We need one fitting for two ports in the front wall of a filter's top crate: the pump's inlet and the overflow. Both lie above the normal water level.

The wall is 3.6 mm thick. The port is 22.3 mm, round for the first 1 mm from outside, then with flats 20.5 mm apart, top and bottom. A silicone gasket, 29 x 21.5 x 2 mm, lies outside and should end up 1.6 mm thick. An M22 x 1.5 nut, 12 mm long, tightens inside.

Outside, each port takes an elbow with a socket for 20 mm pipe, 17 mm deep, 20.4 mm at the mouth and 20.1 mm at the root. The inlet's is cemented PVC; the overflow's must pull off by hand. Inside, the inlet takes a pull-off sleeve with the same socket, but 16 mm deep. Two teeth at its root, top and bottom, 3 mm wide and 2.5 mm long, must hold it upright.

Pull-off joints seal on 17.5 x 1.5 mm O-rings. Flow reaches 800 L/h. Our moulds form no threads. Yearly need: 60,000.

One piece can serve both ports if both ends suit a pull-off joint. Each end is a 19.9 mm spigot, 16 mm long, with an O-ring groove 17.8 mm across its floor. In the tapered socket the ring is squeezed by about 19%. On the inlet's outer end the groove stays empty and the joint is cemented, so the material is PVC-U.

A 26 mm shoulder presses on the gasket. The stem stays round until 0.7 mm inside the wall, so that the gasket sits on a full neck. Beyond that, two flats 20.2 mm apart stop it turning in the port while the nut is tightened.

Two notches in the inner end, 3.2 mm wide and 3 mm deep, take the sleeve's teeth. The bore is 15 mm at the ends and narrows to 14.2 mm, because two drafted cores form it. After moulding, a lathe cuts thread, gasket face and grooves, which removes the parting line where it would leak.

The model, in FreeCAD:

```python
"""Bulkhead. For the upper ports, which lie above the water. The shoulder bears on the gasket at z = 0."""

import math

import FreeCAD as App
import Part
from FreeCAD import Vector

SOCKET = 16
EDGE = 0.5
TAPER = 0.6
SLEEVE_D = 26
GLAND_W = 2
THREAD = 22
SHANK_L = 20
SHOULDER = 2.5
SHANK_D = THREAD - 0.04  # class 6g
SHANK_FLATS, PORT_PLAY = 20.2, 0.3  # two flats key the upper shanks in their ports
PORT_MOUTH = 1  # the port is round so far into the wall, the shank PORT_PLAY less
SPIGOT = 19.9
SPIGOT_BORE = 15
GROOVE_D = 17.8
GROOVE_Z = 6
GROOVE_FLANK = 4  # the groove's sides lean out by so many degrees
TOOTH, TOOTH_L = 3, 2.5  # two teeth in the inlet's sleeve hold it upright
GASKET_SET = 1.6
KEY_PLAY = 0.2


def turned(*points):
    """A body of revolution about z, from (radius, z) points."""
    profile = [Vector(r, 0, z) for r, z in points]
    face = Part.Face(Part.makePolygon(profile + profile[:1]))
    return face.revolve(Vector(0, 0, 0), Vector(0, 0, 1), 360)


def make_core(origin, direction, diameter, length):
    """The room that a drafted core pin leaves."""
    end = diameter / 2 - length * math.tan(math.radians(TAPER))
    return Part.makeCone(diameter / 2, end, length, origin, direction)


def make_spigot(length):
    """A solid push-fit end with its O-ring's groove; the tip is at z = length."""
    middle = length - GROOVE_Z - GLAND_W / 2
    mouth = GLAND_W / 2
    floor = mouth - GLAND_W * math.tan(math.radians(GROOVE_FLANK))
    groove = turned(
        (GROOVE_D / 2, middle - floor),
        (GROOVE_D / 2 + GLAND_W, middle - mouth),
        (GROOVE_D / 2 + GLAND_W, middle + mouth),
        (GROOVE_D / 2, middle + floor),
    )
    body = turned(
        (0, 0),
        (SPIGOT / 2, 0),
        (SPIGOT / 2, length - EDGE),
        (SPIGOT / 2 - EDGE, length),
        (0, length),
    )
    return body.cut(groove)


def make_shank(spigot_l):
    """What passes through the wall, from z = 0 down: the thread, then a spigot."""
    spigot = make_spigot(spigot_l).rotated(Vector(0, 0, 0), Vector(1, 0, 0), 180).translated(Vector(0, 0, -SHANK_L))
    core = make_core(Vector(0, 0, -SHANK_L - spigot_l), Vector(0, 0, 1), SPIGOT_BORE, SHANK_L + spigot_l)
    return (
        turned((0, 0), (SHANK_D / 2, 0), (SHANK_D / 2, 1 - SHANK_L), (SPIGOT / 2, -SHANK_L), (0, -SHANK_L))
        .fuse(spigot)
        .cut(core)
    )


def shank_flats():
    """They begin inside the wall, and leave a round neck for the gasket."""
    depth = (SLEEVE_D - SHANK_FLATS) / 2
    bottom = PORT_PLAY - PORT_MOUTH - GASKET_SET - SHANK_L
    return [
        Part.makeBox(SLEEVE_D, depth, SHANK_L, Vector(-SLEEVE_D / 2, y, bottom))
        for y in (-SLEEVE_D / 2, SHANK_FLATS / 2)
    ]


notches = True

outer, inner = SHOULDER + SOCKET, -SHANK_L - SOCKET
bulkhead = make_shank(SOCKET)
for flat in shank_flats():
    bulkhead = bulkhead.cut(flat)
bulkhead = (
    bulkhead
    .fuse(turned((0, 0), (SLEEVE_D / 2, 0), (SLEEVE_D / 2, SHOULDER - 0.2), (SPIGOT / 2, SHOULDER), (0, SHOULDER)))
    .fuse(make_spigot(SOCKET).translated(Vector(0, 0, SHOULDER)))
    .cut(make_core(Vector(0, 0, outer), Vector(0, 0, -1), SPIGOT_BORE, outer))
)
if notches:  # for the teeth of the inlet's sleeve
    width = TOOTH + KEY_PLAY
    bulkhead = bulkhead.cut(
        Part.makeBox(width, SLEEVE_D, TOOTH_L + EDGE, Vector(-width / 2, -SLEEVE_D / 2, inner))
    )

result = bulkhead.removeSplitter()
Part.show(result)
```
